In each of the drone's eight flooded thruster motors something has to join the magnet carrier, the shaft and the propeller. We build 12,000 motors a year.

Heights count from the upper bearing's outer face, away from the motor. The bearing's inner ring is 4.3 mm across, and only that ring may be touched. Its housing and the fixed windings round that are level with it. The shaft is 2.995 mm and ends at 11 mm. The magnet carrier is a steel tube, 22.80 mm inside and 24.8 outside, whose end comes at 3.5 mm; it turns with 0.1 mm a side inside a fixed ring, so it must run true. The propeller seats at 5 mm, on two M2 screws 16.4 mm apart that reach 3.5 mm below that seat, and leaves a 9.2 mm bore free in its middle. Peak load is 0.15 N m and 27 N of thrust, either way, in salt water.

Running true decides the shape. The 3 mm bore and the 22.84 mm spigot for the tube are turned in one chucking, and the tube is pressed on with 0.04 mm. A 24.8 mm flange stops it.

The magnets' flux runs in the steel tube, so the cap can be 6061-T6, hard anodised. It is a disc 4 mm thick, which gives the propeller's M2 screws their 3.5 mm of thread. At 8.2 mm radius the peak torque is 9 N per screw.

The torque never enters the shaft; only thrust does. One M2.5 set screw therefore locks the cap, in a hub 8.8 mm wide and 6 mm high that fits the propeller's bore. The hub's wall gives the screw 2.9 mm of thread.

Underneath, a foot 4.3 mm across and 1 mm high meets the bearing's inner ring alone. The rest stays 1 mm clear of the housing and the windings.

CAD program (CadQuery, mm):

```python
"""Rotor cap. z counts from the thruster's outer mouth: the upper bearing's outer face lies at z = 29, and z grows toward the propeller."""

import cadquery as cq

PROP_SCREWS_R = 8.2
BEARING_Z = (7, 26)
YOKE_D, YOKE_BORE, YOKE_Z, YOKE_L, YOKE_PRESS = 24.8, 22.8, 13.5, 19, 0.04  # pressed on its cap, so that it runs true in the wear ring
ROTOR_FACE, SET_SCREW_Z, SHAFT_END = 34, 37, 40

PROP_SCREWS = [(0, PROP_SCREWS_R), (0, -PROP_SCREWS_R)]
ROTOR_CAP = [(1.5, BEARING_Z[1] + 3), (2.15, BEARING_Z[1] + 3), (2.6, 30), (YOKE_BORE / 2 - 0.2, 30), ((YOKE_BORE + YOKE_PRESS) / 2, 30.4), ((YOKE_BORE + YOKE_PRESS) / 2, YOKE_Z + YOKE_L),
             (YOKE_D / 2, YOKE_Z + YOKE_L), (YOKE_D / 2, ROTOR_FACE - 0.4), (YOKE_D / 2 - 0.4, ROTOR_FACE), (4.4, ROTOR_FACE), (4.4, SHAFT_END - 0.4), (4, SHAFT_END), (1.5, SHAFT_END)]

cap = cq.Workplane("XZ").polyline(ROTOR_CAP).close().revolve(360, (0, 0, 0), (0, 1, 0))
cap = (
    cap.copyWorkplane(cq.Workplane("XY", origin=(0, 0, ROTOR_FACE)))
    .pushPoints(PROP_SCREWS)
    .hole(2)  # M2
)
cap = cap.cut(cq.Workplane("YZ", origin=(0, 0, SET_SCREW_Z)).circle(1.25).extrude(5))  # M2.5

result = cap
```
